- Ties the edge of a drone's equipment deck to the frame ribs, one piece in every second bay between ribs. 90 a year.
- Datum: the body's vertical axis and the middle of the bay.
- Ribs: 3 mm plates at 30° to either side. Each has a flat seat from radius 168 to 182 mm. Beyond it a hook starts at radius 185.5, its underside 1.6 mm above the seat, and the throat under it ends at radius 190.
- Deck: a 1.5 mm plate of radius 184 that lies on top. Its M3 screws come from above at radius 179, 32° to either side. No hand reaches underneath to hold a nut.
- In some bays a leg's M4 screw and its driver pass at radius 188, 18° to one side or the other. One shape must serve all bays.
- Load: 32 N upward at each screw when a landing jolts the deck.
- It goes in from the middle of the body, moving outward.

The part has to slide under two hooks and then hold threads, so it is a flat arc. It is laser-cut from 1.5 mm aluminium 5052-H32, which leaves 0.1 mm in the throat for glue. This alloy is also soft enough to take clinch nuts, and these solve the nut that nobody can reach: they sit in 4.2 mm holes at radius 179.

The outer radius is 188.5 mm. That puts 3 mm under each hook and leaves 1.5 mm before the throat's end, so the arc can be shifted until the screws line up. The inner radius of 174 mm gives 8 mm of bearing on each rib's seat. The arc runs 34.5° to either side, which leaves 5.7 mm of metal beyond each nut hole.

A 10 mm round notch in the outer edge at 18° on both sides lets the leg screw and driver through, whichever bay the arc goes into.

The part in build123d (millimetres):

```python
"""Deck ring. One of three arcs; each slides out under the hooks of two ribs."""

import math
from build123d import *

CLINCH_HOLE = 4.2
RING_T = 1.5
RING_RADII = (174, 188.5)
RING_SPAN = 34.5
RING_NOTCH_D, RING_NOTCH_ANGLE = 10, 18  # lets a leg's bolt and its driver pass
DECK_SCREW_R, DECK_SCREW_ANGLE = 179, 32  # a screw beside each rib


def polar(r, angle, at=(0, 0)):
    return at[0] + r * math.cos(math.radians(angle)), at[1] + r * math.sin(math.radians(angle))


inner, outer = RING_RADII
with BuildPart() as ring:
    with BuildSketch():
        with BuildLine():
            CenterArc((0, 0), (inner + outer) / 2, -RING_SPAN, 2 * RING_SPAN)
        trace(line_width=outer - inner)
        for d, r, angle in ((CLINCH_HOLE, DECK_SCREW_R, DECK_SCREW_ANGLE), (RING_NOTCH_D, outer, RING_NOTCH_ANGLE)):
            with Locations(polar(r, -angle), polar(r, angle)):
                Circle(d / 2, mode=Mode.SUBTRACT)
    extrude(amount=RING_T)

result = ring.part
```
